A robot's upper arm has two upright side plates. We need the panel that ties them together along the top; the same piece, turned over, closes the bottom. Origin in the middle of the arm, x along it, z up.

Interfaces and room:
- side plates' inner faces at y = ±19, top edges at z = 22.5, with holes for M3 screws at x = -67.5, 0 and 67.5, z = 16.5
- end pieces 180 mm apart; their tongues reach 17 mm in and up to z = 19.8
- a cable runs inside: keep everything below z = 13 free

Load: up to 100 N sideways at the arm's outer end, which tries to slide one side plate along the other. The panel must resist that at the least weight. 400 a year.

The panel works in shear, so a thin skin is enough; the difficulty is getting screws into it from the side. The skin is 1.2 mm thick and 179.8 x 38 mm, with its top flush with the plates. The edge of a 1.2 mm sheet is too thin for an M3 thread, and the holes sit 6 mm below the top anyway.

So six lugs hang from the skin, each 6 mm wide and 10 mm long, reaching down to z = 13.2. They take 5.8 mm of thread, with 1.5 mm of metal on either side. The lugs stand clear of the end pieces' tongues.

A 100 N side load puts 100 / 41 x 180 = 440 N of sliding force between the plates. Two panels with three screws per edge share it: 73 N a screw. Skin and lugs are milled in one piece from 6061-T6, and the lugs are tapped in a jig.

The model, in CadQuery:

```python
"""Upper arm web."""

import cadquery as cq

UPPER_ARM = 264
PITCH = {2: 0.4, 2.5: 0.45, 3: 0.5, 4: 0.7, 8: 1.25}
LINK_W = 44
PLATE_H = 45
WEB_T = 3
TONGUE_Z = 16.5
TONGUE_T = 6.6
PANEL_T = 1.2
TONGUE_IN = TONGUE_Z - TONGUE_T / 2
SIDE_Y = LINK_W / 2 - WEB_T
SHOULDER_SADDLE_L = 42
ELBOW_SADDLE_L = 42
SIDE_L = UPPER_ARM - SHOULDER_SADDLE_L - ELBOW_SADDLE_L
LUG_W = 6
LUG_L = 10
SIDE_LUGS = (-67.5, 0, 67.5)


def bored(side, points, d, depth):
    """Holes that go in from the face at -y (side -1) or y (side 1)."""
    return (
        cq.Workplane("XZ", origin=(0, side * half, 0))
        .pushPoints(points)
        .circle(d / 2)
        .extrude(side * depth)
    )


def tapped(side, points, d, depth):
    """A blind thread, with its core hole two pitches deeper."""
    core = bored(side, points, d - PITCH[d], depth + 2 * PITCH[d])
    return bored(side, points, d, depth).union(core)


length = SIDE_L - 0.2
half = SIDE_Y
top = PLATE_H / 2
stations = SIDE_LUGS

panel = cq.Workplane("XY", origin=(0, 0, top - PANEL_T)).box(
    length, 2 * half, PANEL_T, centered=(True, True, False)
)
lugs = (
    cq.Workplane("XY", origin=(0, 0, TONGUE_IN))
    .pushPoints([(x, side * (half - LUG_L / 2)) for x in stations for side in (-1, 1)])
    .box(LUG_W, LUG_L, top - TONGUE_IN, centered=(True, True, False))
)
part = panel.union(lugs)
for side in (-1, 1):
    part = part.cut(tapped(side, [(x, TONGUE_Z) for x in stations], 3, 5.8))

result = part
```
